A soft bumper runs round the front of a robot on a steel bar, 4 mm thick and 20 mm high, centred 87.5 mm above the floor. Three of these parts tie the bar to the chassis; that makes 3,000 a year. The bumper's lips, 1.8 mm thick, hook behind the bar and cover 2 mm of its rear face at the top and at the bottom; only the 16 mm between them is free.

Take the bar's rear face as zero and measure inward. The chassis underside is 183 mm above the floor and its edge begins at 19 to 22 mm. It is 6 mm steel and can be tapped. A plastic skirt hangs in front of it: its inner wall is about 7 mm ahead of zero at its lower edge, 100 mm above the floor, and leans in until, at a height of 180 mm, it is level with zero at the side of the robot and 3 mm inside it at the front. Don't touch it, or a bump will crack it.

If the robot drives against a wall at full torque, one stay may take 380 N, pushing inward. The bar and its stays have to come off downward as one unit. Wet floors.

The push acts 95 mm below the chassis, so the stay is a lever and should stand on edge to it. It is a 3 mm plate in line with the push, with its top folded over as a foot.

The plate leans inward as it rises, away from the skirt. It starts 13 mm high at the bar and is about 25 mm wide at mid-height. There the moment is 380 × 42 = 16 N m, and the stress 16,000 / 312 = 51 MPa, which S235 takes easily; the fold at the foot has to be tested.

The foot lies from 24 to 60 mm, inside the chassis edge. Two M5 screws, 20 mm apart along the push, go in from below, so six screws hold the whole bumper.

The stay is laser-cut, folded once and welded to the back of the bar, which keeps the bar's front free for the bumper. Powder coat goes on after welding.

CAD program (build123d, mm):

```python
"""Bumper stay. Welded behind the bar and screwed under the chassis."""

from build123d import *

SKIRT_LOW = 75
BUMPER_H = 25
TAPE = (2.5, 13)
BUMPER_Z = SKIRT_LOW + BUMPER_H / 2
STAY_FOOT = (24, 60)
STAY_HOLES = [(31, -12.5), (51, -12.5)]
CHASSIS_LOW = 183
X, Y, Z = Vector(1, 0, 0), Vector(0, 1, 0), Vector(0, 0, 1)
CUT, KEEP = Mode.SUBTRACT, Mode.INTERSECT


def bores(points, way, d, depth):
    add([Solid.make_cylinder(d / 2, depth, Plane(at, z_dir=way)) for at in points], mode=CUT)


def on(points, z):
    return [(x, y, z) for x, y in points]


def side_view(y):
    """A sketch plane with x and z as its axes; it extrudes toward -y."""
    return Plane.XZ.offset(-y)


def bent(points, t, way, reach, radius=1):
    """Sheet of thickness t along a centre line, bent at a radius of so many t. It runs along way between the two values of reach."""
    line = [Vector(p) for p in points]
    runs = [(b - a).normalized() for a, b in zip(line, line[1:])]
    mitres = [Z.cross(a + b) / (1 + a.dot(b)) * (t / 2) for a, b in zip(runs[:1] + runs, runs + runs[-1:])]
    plane = Plane.YZ.offset(reach[0]) if way.X else side_view(reach[0]) if way.Y else Plane.XY.offset(reach[0])
    with BuildPart() as sheet:
        with BuildSketch(plane) as edge:
            Polygon(*[p - m for p, m in zip(line, mitres)], *[p + m for p, m in zip(line, mitres)][::-1], align=None)
            for p, m, a, b in zip(line[1:], mitres[1:], runs, runs[1:]):
                inward = m if a.cross(b).Z > 0 else -m
                fillet(edge.vertices().sort_by_distance(p + inward)[0], radius * t)
                fillet(edge.vertices().sort_by_distance(p - inward)[0], (radius + 1) * t)
        extrude(amount=reach[1] - reach[0], dir=way)
    return sheet.part


def side_outline(points, radius):
    """A rounded outline in x and z that runs right across."""
    with BuildPart() as outline:
        with BuildSketch(side_view(300)) as edge:
            Polygon(*points, align=None)
            fillet(edge.vertices(), radius)
        extrude(amount=600, dir=-Y)
    return outline.part


(front, rear), top, half = STAY_FOOT, CHASSIS_LOW - 1.5, TAPE[1] / 2
with BuildPart() as stay:
    add(bent([(0, SKIRT_LOW), (0, top), (-20, top)], 3, X, (0, rear)))
    add(side_outline([(-5, BUMPER_Z - half), (16, BUMPER_Z - half), (rear + 5, 178), (rear + 5, 200), (front, 200), (front, 170), (4, BUMPER_Z + half), (-5, BUMPER_Z + half)], 2), mode=KEEP)
    bores(on(STAY_HOLES, CHASSIS_LOW), -Z, 5.5, 3)

result = stay.part
```
